- Stiffens a foosball table's leg against sway across the table, and gives the cross brace something to hold.
- Datum: the leg's outer corner at the floor.
- Leg board: 9 mm thick and 540 mm high, glued on at a right angle, its outer face flush with the corner.
- Cross brace: 9 mm thick, lying on the strip's inner face and butting on the leg board. Its 4.2 x 22 mm screws sit 18 mm in from the corner, at heights 99 and 131 mm.
- Field: rests on top, 540 mm up. The cabinet holds the leg from 510 mm upward.
- Loads: 300 N down; 25 N sideways at the foot.
- Needed: 60,000 a year. Indoor use.

This is a straight strip of MDF, 540 x 29 x 18 mm, sawn to size and painted except on the glue faces.

Take the leg as a cantilever below the cabinet and ignore the brace. Then 25 N at the foot makes 25 x 0.51 = 12.8 N·m. The strip stands 29 mm deep in that direction, and its rebated section has a modulus of about 1,930 mm³, so it sees about 7 MPa on its own.

A rebate 9 mm wide and 6 mm deep runs the full length. It seats the leg board square and gives the glue two faces, and 12 mm of strip still covers the board's edge.

The brace's screws reach 13 mm into the strip. Their 3 mm pilots go 14 mm deep and stop 4 mm short of the face that shows. They enter from the rebated side, so one set-up does both.

The part in CadQuery (millimetres):

```python
"""Left facing, laid down: x runs up the leg from the floor, y inward from the leg's outer corner.

z = 0 is the inner face, where the brace lies, so the outer corner at the floor is (0, 0, -18).
"""

import cadquery as cq

WIDTH = 370
BASE = 510
SIDE_T = 9
INSIDE = WIDTH - 2 * SIDE_T
FIELD_Z = 34
FIELD_T = 4
LEG_T = 9
FACING_W = 29
LEG_H = BASE + FIELD_Z - FIELD_T
LEG_REBATE = 6
FACING_T = 18
STRETCHER_Z = 115
STRETCHER_SCREWS = [(x, STRETCHER_Z + z) for x in (-158, 158) for z in (-16, 16)]
STRETCHER_PILOT = 3
STRETCHER_PILOT_L = 14
FACING_PILOTS = [(z, INSIDE / 2 + x) for x, z in STRETCHER_SCREWS if x < 0]

rebate = cq.Workplane("XY").rect(LEG_H, LEG_T, centered=False).extrude(-LEG_REBATE)

strip = (
    cq.Workplane("XY")
    .rect(LEG_H, FACING_W, centered=False)
    .extrude(-FACING_T)
    .cut(rebate)
    .pushPoints(FACING_PILOTS)
    .hole(STRETCHER_PILOT, STRETCHER_PILOT_L)
)

result = strip
```
